- Job: closes the underside of one corner of a floor frame and ties a levelling block into it.
- Datum: the frame's outer corner, x along the long side, y along the short side.
- Above it: two steel tubes, 150 wide, along both outer edges. Inside their corner stands a steel block from x 150 to 270 and y 150 to 210.
- Passing through: an M20 levelling screw at (180, 180) and an M16 anchor at (240, 180).
- Two of the four corners are mirror images; one piece should serve all.
- Load: 10 kN at the levelling screw, the whole machine taken on one corner as a bound.
- Room: nothing beyond the frame's outer faces; 300 mm inward.
- Indoors, on concrete, washed at times.
- 600 a year.

The foot has to reach under both tubes and the block, yet serve left and right corners. A flat plate does that: turned over, it fits the mirrored corner. So it is cut by laser from 10 mm S235, with nothing bent or countersunk.

A 170 mm square lies under the corner of the tubes. A tongue runs on inward to x 280 and y 220, 10 mm past the block, which leaves a ledge for the weld.

If the tongue alone carried 10 kN at 30 mm from the tube, its free 130 x 10 mm section along the tube would see 300 N m / 2,167 mm³ = 138 MPa, under two thirds of yield. The block's own welds to the tubes lower that. Holes of 22 and 18 mm clear screw and anchor. Corners are rounded to 5 mm.

CAD program (CadQuery, mm):

```python
"""Foot."""

import cadquery as cq

TUBE_W = 150
FOOT_T, FOOT_EDGE, FOOT_TONGUE = 10, 170, (110, 280, 220)  # the tongue inside the frame, from where to where along and across it
LEVEL_BLOCK = (120, 60, 25)
LEVEL_PITCH = 60
LEVEL_HOLE = 22
ANCHOR_HOLE = 18
LEVEL_AT = (TUBE_W + LEVEL_BLOCK[0] / 2, TUBE_W + LEVEL_BLOCK[1] / 2)
LEVEL_SCREW, ANCHOR = (-LEVEL_PITCH / 2, 0), (LEVEL_PITCH / 2, 0)


def make_foot():
    """Its x runs along the base's side; at two corners it lies the other way up."""
    root, along, across = FOOT_TONGUE
    outline = [
        (0, 0),
        (FOOT_EDGE, 0),
        (FOOT_EDGE, root),
        (along, root),
        (along, across),
        (root, across),
        (root, FOOT_EDGE),
        (0, FOOT_EDGE),
    ]
    return (
        cq.Workplane("XY")
        .polyline(outline)
        .close()
        .extrude(FOOT_T)
        .edges("|Z")
        .fillet(5)
        .faces(">Z")
        .workplane(origin=(*LEVEL_AT, FOOT_T))
        .pushPoints([LEVEL_SCREW])
        .hole(LEVEL_HOLE)
        .faces(">Z")
        .workplane(origin=(*LEVEL_AT, FOOT_T))
        .pushPoints([ANCHOR])
        .hole(ANCHOR_HOLE)
    )


result = make_foot()
```
